The forearm of a hung welding robot links the elbow drive to the wrist drive. Datum: the forearm's long axis, directly below the elbow axis; x runs backward, y sideways, z up.

- Elbow axis: along y, at z 135 mm. Its reducer has a 124 mm pilot, a 145 mm flange seated at y −42 and sixteen M6 screws on 133 mm.
- Wrist reducer, on the long axis: 90 mm flange seated at x −416, 68 mm tail, eight M4 on 80 mm. The front joint is at x −446.
- Rear bulkhead at x 82: M6 at y ±28, z −42 and y ±36, z 92; 5 mm dowels at y ±42, z 55.
- Inside: a 36 mm tube on the axis, with cables beside it.
- Cable entries: M32 x 1.5 at x −112, z 24 on the −y side; one M16 and two M12 on the other.
- Three accessory mounts below, each two M6, 36 mm apart.
- Wrist drive's belt: at x 68 to 77, from the long axis up to a pulley at z 55; a tension gauge reaches it by an M10 port at x 72, z 24 on the +y side.
- At the front: two M5 for a mark plate at x −425, z ±15 on the −y side; a 4 mm gauge hole for zeroing the wrist at x −441 on the other.
- Elbow: 412 N m peak; zeroed by a 5 mm pin at x 36, z 218.
- IP54; 400 a year.

Two reducers at right angles, a sealed cable room and many mounts suit one hollow casting. It is sand-cast in A356 round two cores, one for the long room and one for the elbow's bore, and the seats are then machined.

The tube is about 112 mm across at the front and grows to 120 mm at the rear. Its wall is 6 mm. The full 412 N m on a section modulus of about 52 cm³ gives 8 MPa, so the wall is set by casting and stiffness, not by strength.

A hollow gusset, 100 mm wide, carries the load from the tube up into the 164 mm elbow hub.

The M32 cable entry and the accessory mounts are cast as a raised boss and pads, so that only small faces need machining and the threads have depth. The M32 boss is cast 2 mm higher and faced back to y −62 over its full 46 mm, because a face left as cast is too rough to be sure of the fitting's seal and IP54. The sides have 1.5° of draft. A lug beside the hub has a reamed 5 mm hole for zeroing the elbow, which also locates the casting in its fixture.

The part in build123d (millimetres):

```python
"""Forearm. J3 is the elbow axis, J4 the wrist drive's, which is the forearm's long axis."""

from collections import namedtuple
from functools import cache
from math import cos, radians, sin, tan
from build123d import *

ELBOW_OFFSET = 135
DRAFT = 1.5  # on the castings' sides
LEAD_IN = 0.5
PITCH = {3: 0.5, 4: 0.7, 5: 0.8, 6: 1, 8: 1.25, 10: 1.5, 12: 1.5, 13: 1, 14: 2, 16: 1.5, 32: 1.5}  # 12, 13, 16 and 32 are fine threads
AXES = {"+X": (1, 0, 0), "-X": (-1, 0, 0), "+Y": (0, 1, 0), "-Y": (0, -1, 0), "+Z": (0, 0, 1), "-Z": (0, 0, -1)}


def face(normal, x=0, y=0, z=0, across=None):
    """A work plane that looks along an axis; its first direction is x, or y on planes that look along x."""
    return Plane((x, y, z), x_dir=AXES[across or ("+Y" if "X" in normal else "+X")], z_dir=AXES[normal])


def polar(r, angle, u=0, v=0):
    return u + r * cos(radians(angle)), v + r * sin(radians(angle))


def ring(d, count, start=0):
    return [polar(d / 2, start + 360 * k / count) for k in range(count)]


def grid(us, vs):
    return [(u, v) for u in us for v in vs]


def both(size):
    return -size, size


def span(u0, u1, v0, v1, r=0):
    return [(u0, v0, r), (u1, v0, r), (u1, v1, r), (u0, v1, r)]


def oblong(w, h, r=0):
    return span(-w / 2, w / 2, -h / 2, h / 2, r)


def about_u(half):
    """A closed outline from its half at positive v."""
    return half + [(p[0], -p[1], *p[2:]) for p in half[::-1] if p[1]]


def about_v(half):
    return half + [(-p[0], *p[1:]) for p in half[::-1] if p[0]]


def corners(points):
    """The corners (u, v, radius) of a closed outline, anticlockwise, each as start, middle, end and centre of its arc."""
    if sum(a[0] * b[1] - b[0] * a[1] for a, b in zip(points, points[1:] + points[:1])) < 0:
        points = points[::-1]
    found = []
    for before, here, after in zip(points[-1:] + points[:-1], points, points[1:] + points[:1]):
        p, r = Vector(*here[:2]), here[2] if len(here) > 2 else 0
        if not r:
            found.append((p, p, p, None))
            continue
        a, b = (Vector(*before[:2]) - p).normalized(), (Vector(*after[:2]) - p).normalized()
        half, inward = radians(a.get_angle(b)) / 2, (a + b).normalized()
        centre = p + inward * (r / sin(half))
        found.append((p + a * (r / tan(half)), centre - inward * r, p + b * (r / tan(half)), centre))
    return found


def outline(points):
    found, edges = corners(points), []
    for (start, middle, end, centre), following in zip(found, found[1:] + found[:1]):
        if centre is not None:
            edges.append(Edge.make_three_point_arc(start, middle, end))
        if (following[0] - end).length > 1e-5:
            edges.append(Edge.make_line(end, following[0]))
    return Face(Wire(edges))


def pad(points, on, amount, taper=0, mode=Mode.ADD):
    extrude(on * outline(points), amount, taper=taper, mode=mode)


def spun(profile, on=Plane.XY):
    """A profile of (radius, height) revolved about the plane's normal."""
    return Solid.revolve(Plane(on.origin, x_dir=on.x_dir, z_dir=-on.y_dir) * outline(profile), 360, Axis(on.origin, on.z_dir))


def turn(profile, on=Plane.XY, mode=Mode.ADD):
    revolve(Plane(on.origin, x_dir=on.x_dir, z_dir=-on.y_dir) * outline(profile), Axis(on.origin, on.z_dir), mode=mode)


def rounds(at, d, start, stop, on=Plane.XY, mode=Mode.ADD):
    add([Solid.make_cylinder(d / 2, stop - start, Plane(on.from_local_coords((u, v, start)), on.x_dir, on.z_dir)) for u, v in at], mode=mode)


def drafted(points, half, on=Plane.XZ, edge=0, taper=DRAFT):
    """An outline drawn to both sides of a parting plane, with draft and rounded edges."""
    with BuildPart() as side:
        pad(points, Plane.XY, half, taper)
        if edge:
            fillet(side.faces().sort_by(Axis.Z)[-1].edges(), edge)
        mirror(about=Plane.XY)
    return on.location * side.part


def barrel(r, half, edge=3):
    """The profile of a boss that is drawn to both sides of the parting."""
    return about_u([(0, half), (r - half * tan(radians(DRAFT)), half, edge), (r, 0)])


CENTRE = [(0, 0)]
CUT = Mode.SUBTRACT
Facing = namedtuple("Facing", "name on points above")
Pocket = namedtuple("Pocket", "name on points depth above", defaults=[0])
Seat = namedtuple("Seat", "name on d depth cored above fit lead_in", defaults=[0, 0, True, True])
LeadIn = namedtuple("LeadIn", "name on d")
Spigot = namedtuple("Spigot", "name on d depth out")
Holes = namedtuple("Holes", "name on at d depth kind through above point", defaults=["drill", False, 0, 140])
Conduit = namedtuple("Conduit", "d thread bore neck collar socket length")
ARM_CONDUIT = Conduit(28.5, 32, 26, 36, 40, 18, 33)
ZERO_PIN = 5
WRIST_PIN = 4


def drill_size(holes):
    return {"tap": round(holes.d - PITCH.get(holes.d, 0), 1), "ream": holes.d - 0.2}.get(holes.kind, holes.d)


def hole_depths(holes):
    """How deep the finished size goes, and how deep the drill's full diameter."""
    if holes.kind == "tap":
        thread = holes.depth + (2.2 * PITCH[holes.d] if holes.through else 0)
        return thread, thread + (0.5 if holes.through else 2 * PITCH[holes.d])
    full = holes.depth + (0.6 if holes.through else 0)
    return full, full + (1 if holes.kind == "ream" and holes.point == 140 else 0)


def machine(cuts):
    for cut in cuts:
        if isinstance(cut, Facing):
            pad(cut.points, cut.on, cut.above + 1, mode=CUT)
        elif isinstance(cut, Pocket):
            pad(cut.points, cut.on.offset(-cut.depth), cut.depth + cut.above + 1, mode=CUT)
        elif isinstance(cut, Spigot):
            r = cut.d / 2
            turn([(r - LEAD_IN - 1, 1), (r, -LEAD_IN), (r, -cut.depth), (cut.out / 2, -cut.depth), (cut.out / 2, 1)], cut.on, CUT)
        elif isinstance(cut, LeadIn):
            turn([(0, -2 * LEAD_IN), (cut.d / 2 - LEAD_IN, -2 * LEAD_IN), (cut.d / 2 + 2 * LEAD_IN, LEAD_IN), (0, LEAD_IN)], cut.on, CUT)
        elif isinstance(cut, Seat):
            r = cut.d / 2
            mouth = [(r, -LEAD_IN), (r + 2 * LEAD_IN, LEAD_IN), (0, LEAD_IN)] if cut.fit and cut.lead_in else [(r, cut.above + 1), (0, cut.above + 1)]
            turn([(0, -cut.depth), (r, -cut.depth), *mouth], cut.on, CUT)
        else:
            (full, drilled), r, core = hole_depths(cut), cut.d / 2, drill_size(cut) / 2
            tip = [(0, -full)] if cut.kind == "flat" else [(0, -drilled - core / tan(radians(cut.point / 2)))]
            pilot = [(core, -drilled), (core, -full)] if drilled > full else []
            hole = spun([*tip, *pilot, (r, -full), (r, cut.above + 0.2), (0, cut.above + 0.2)])
            add([cut.on.location * Pos(u, v) * hole for u, v in cut.at], mode=CUT)


Cycloid = namedtuple("Cycloid", "flange pilot carrier start stop length circle screw bolts bolt pin_at pin pinion hub")
CYCLOID_20 = Cycloid(145, 124, 100, 18, 38, 62, 133, 6, grid([0], both(32)) + grid(both(21), both(29)), 10, 36, 8, 18, 29)
Wave = namedtuple("Wave", "flange start stop front rear length circle screws output bolt_circle bolt bore cup")
WAVE_20 = Wave(90, 18, 34, 0, 68, 48, 80, 8, 70, 54, 5, 21, 52)


def case_screws(unit):
    return ring(unit.circle, 16, 11.25) if isinstance(unit, Cycloid) else ring(unit.circle, unit.screws, 180 / unit.screws)


LUG_HALF = 12
ELBOW, ELBOW_HALF = 164, 62
J3_FLANGE_SEAT = -42
J3_ZERO_BACK, J3_ZERO_UP = 36, 83  # from the axis, on the forearm
SEAM = -446
BULKHEAD = 82
FOREARM_WALL = 6
GUSSET_HALF = 50
FOREARM_ROWS = [(-450, 56, 56.2, 54.5), (-361, 56, 56.3, 51), (-272, 56, 56.5, 50), (-183, 56.5, 57, 48), (-94, 58, 57.5, 44), (-5, 59.5, 58, 42), (86, 60, 58, 42)]
J4_OUTPUT = SEAM - 4
J4_FLANGE_SEAT = J4_OUTPUT + WAVE_20.stop
PADS = ((-383, 42, 67), (-151, 46, 68), (53, 44, 66))  # x, length, drop
PAD_HALF, PAD_HOLES = 28, grid([0], both(18))
MARK_AT, MARK_FACE, MARK_SCREWS = -422, -58, grid([-3], both(15))
BULKHEAD_SCREWS = grid(both(28), [-42]) + grid(both(36), [92])
BULKHEAD_DOWELS = grid(both(42), [55])
ELBOW_ENTRY = face("-Y", -112, -ELBOW_HALF, 24)  # the conduit ends here, where the lower arm never swings
GLANDS = ((16, face("+Y", 0, 58, 2)), (12, face("+Y", -28, 58, -2)), (12, face("+Y", -190, 54.5)))
BELT_PORT = face("+Y", 72, 56, 24)  # a tension gauge reaches the J4 belt here


def section(x, half, high, r, wall=0):
    """A rounded section across x whose top and bottom fall away from the parting."""
    fall = half * tan(radians(DRAFT))
    return face("+X", x) * outline(about_v([(0, high - wall), (half - wall, high - wall - fall, r - wall), (half - wall, fall + wall - high, r - wall), (0, wall - high)]))


def elbow(normal, y):
    return face(normal, 0, y, ELBOW_OFFSET)


@cache
def forearm_outside():
    with BuildPart() as gusset:
        add(drafted([(-206, 30), (BULKHEAD + 4, 30), (BULKHEAD + 4, ELBOW_OFFSET + 4), (0, ELBOW_OFFSET + 4), (-53, 189)], GUSSET_HALF))
        fillet([e for e in gusset.edges() if abs(e.center().Y) > GUSSET_HALF - 0.1 and -150 < e.center().X < -110], 20)
    with BuildPart() as forearm:
        loft([section(*row) for row in FOREARM_ROWS])
        add(drafted(span(SEAM - 3.5, BULKHEAD + 3.5, -80, 80), 70, taper=1), mode=Mode.INTERSECT)
        add(gusset.part)
        turn(barrel(ELBOW / 2, ELBOW_HALF, 3), elbow("+Y", 0))
        for x, length, drop in PADS:
            add(drafted([(x - length / 2 - 3, -38), (x + length / 2 + 3, -38), (x + length / 2 - 1, -drop - 2), (x - length / 2 + 1, -drop - 2)], PAD_HALF))
        pad(oblong(38, 68, 4), face("-Y", MARK_AT, -38), -MARK_FACE - 38, DRAFT)
        add(drafted(span(22, 43, 200, 224), LUG_HALF, edge=2))  # zero mark of J3
        turn([(0, -30), (24, -30), (22.9, 2), (0, 2)], ELBOW_ENTRY)  # the conduit's boss, with 2 to face off
    return forearm.part


@cache
def forearm_cores():
    # The long room with the gusset and the belt way, and the elbow's bore
    with BuildPart() as gusset:
        add(drafted([(-182, 36), (-40, 36), (-40, 184)], GUSSET_HALF - FOREARM_WALL, edge=12))
        rounds(CENTRE, ELBOW, -70, 70, elbow("+Y", 0), CUT)
    with BuildPart() as room:
        loft([section(*row, FOREARM_WALL) for row in FOREARM_ROWS])
        pad(span(-390, 64, -70, 70), face("+Z", z=-70), 140, mode=Mode.INTERSECT)
        add(gusset.part)
        turn([(0, SEAM - 44), (40, SEAM - 40), (42, SEAM - 4), (42, J4_FLANGE_SEAT - 3), (31, J4_FLANGE_SEAT - 3), (31, -380), (0, -380)], face("+X"))
        pad(oblong(102, 66, 24), face("+X", 50), 70)
        add(drafted([(59, 20), (80, 20), (80, -34), (125, -34), (125, 82), (59, 82)], 28))
        turn([(0, 80), (33, 80), (33, 124), (0, 127)], face("+X"))
    with BuildPart() as bore:
        turn([(0, -95), (57, -95), (59, -66), (59, J3_FLANGE_SEAT + 3), (74.5, J3_FLANGE_SEAT + 3), (74.5, 66), (72, 95), (0, 95)], elbow("+Y", 0))
    return room.part, bore.part


FOREARM_CUTS = [
    Seat("J3 reducer face", elbow("+Y", J3_FLANGE_SEAT), 147, 0, 118, 3, False),
    Seat("J3 reducer pilot", elbow("+Y", J3_FLANGE_SEAT), CYCLOID_20.pilot, CYCLOID_20.start - 3.5, 118),
    *[Holes("gland, spot face", on, CENTRE, 24, 0, "flat", above=3) for _, on in GLANDS],
    *[Holes("gland", on, CENTRE, thread, 8, "tap", True) for thread, on in GLANDS],
    Holes("belt port, spot face", BELT_PORT, CENTRE, 15, 0, "flat", above=4),
    Holes("belt port", BELT_PORT, CENTRE, 10, 16, "tap", True),
    *[Facing("accessory pad", face("-Z", x, z=-drop), oblong(length + 4, 62), 2) for x, length, drop in PADS],
    *[Holes("accessory holes", face("-Z", x, z=-drop), PAD_HOLES, 6, 9, "tap") for x, _, drop in PADS],
    Facing("seam face", face("-X", SEAM), oblong(118, 118), 4),
    Seat("J4 reducer and seal", face("-X", SEAM), WAVE_20.flange, J4_FLANGE_SEAT - SEAM, 83),
    Seat("J4 reducer's tail", face("-X", J4_FLANGE_SEAT), WAVE_20.rear + 1, 27, 62, fit=False),
    Holes("J4 case screws", face("-X", J4_FLANGE_SEAT), case_screws(WAVE_20), 4, 11, "tap"),
    Facing("bulkhead face", face("+X", BULKHEAD), span(-66, 66, -72, 150), 4),
    Holes("bulkhead screws", face("+X", BULKHEAD), BULKHEAD_SCREWS, 6, 13, "tap"),
    Holes("bulkhead dowels", face("+X", BULKHEAD), BULKHEAD_DOWELS, 5, 10, "ream"),
]
FOREARM_PINS = [(J3_ZERO_BACK, ELBOW_OFFSET + J3_ZERO_UP), *[(MARK_AT + u, v) for u, v in MARK_SCREWS]]
FOREARM_FIRST = [Holes("J3 zeroing pin", face("-Y", y=-LUG_HALF), FOREARM_PINS[:1], ZERO_PIN, 2 * LUG_HALF, "ream", True),
                 *[Holes("mark and fixture screws", face(side).offset(-MARK_FACE), FOREARM_PINS[1:], 5, 19, "tap", True) for side in ("-Y", "+Y")],
                 Facing("conduit entry's face", ELBOW_ENTRY, oblong(50, 50), 2),  # the fitting seals on it
                 Holes("conduit entry", ELBOW_ENTRY, CENTRE, ARM_CONDUIT.thread, 19, "tap", True)]
FOREARM_JIG = [Holes("J3 case screws", elbow("+Y", J3_FLANGE_SEAT), case_screws(CYCLOID_20), 6, 14, "tap"),
               Holes("J4 zeroing gauge", face("+Y", SEAM + 5, 56), CENTRE, WRIST_PIN, 5, "ream", point=118)]
outside = forearm_outside()
cores = forearm_cores()
cuts = FOREARM_FIRST + FOREARM_CUTS + FOREARM_JIG

with BuildPart() as piece:
    add(outside)
    for core in cores:
        add(core, mode=CUT)
    machine(cuts)

result = piece.part
```
